Link two neighbouring units in a robot's 48 V main circuit, which is fused at 250 A. The units' bodies stand 54 mm apart, and from each a terminal ledge reaches 22 mm into the gap. The ledges are 30 mm wide and level with each other, with an upright M8 thread in the middle of each, so the threads are 32 mm apart. A rubber cover grips the ledges' sides afterwards and needs them free. The bay is damp, and the robot shakes. 180 are needed a year.

At 250 A the link has to stay cool and keep good contact for years. Copper 25 × 4 mm has 100 mm² of section, and 64 mm² beside a screw hole, so the current density peaks at 3.9 A/mm². Over the 32 mm between screws the resistance is about 5.5 µΩ, which makes only 0.34 W of heat.

The bar is 25 mm wide on 30 mm ledges, so their sides stay free for the rubber cover. It is 50 mm long and stops 2 mm short of each body. The 9 mm holes take up small errors in where the two units are screwed down.

It is cut flat by laser, since the ledges are level and no bend is needed. Tumbling removes burrs that would hold the faces apart or cut the rubber. A coat of tin, 8 µm thick, keeps the contact faces from tarnishing in damp air.

The model, in FreeCAD:

```python
"""Bus bar."""

import FreeCAD as App
import Part
from FreeCAD import Vector

LINK_GAP = 54
LEDGE = (22, 30, 20)
BUS_BAR = (25, 4)
TERMINAL_PITCH = LINK_GAP - LEDGE[0]
CLEAR = {3: 3.4, 4: 4.5, 5: 5.5, 6: 6.6, 8: 9, 10: 11}

length = TERMINAL_PITCH + LEDGE[0] - 4
width, thickness = BUS_BAR

bar = Part.makeBox(length, width, thickness, Vector(-length / 2, -width / 2, 0))
corners = [e for e in bar.Edges if abs(e.CenterOfMass.z - thickness / 2) < 1e-6]
bar = bar.makeFillet(3, corners)

for x in (-TERMINAL_PITCH / 2, TERMINAL_PITCH / 2):
    bar = bar.cut(Part.makeCylinder(CLEAR[8] / 2, thickness + 2, Vector(x, 0, -1)))

result = bar
Part.show(result)
```
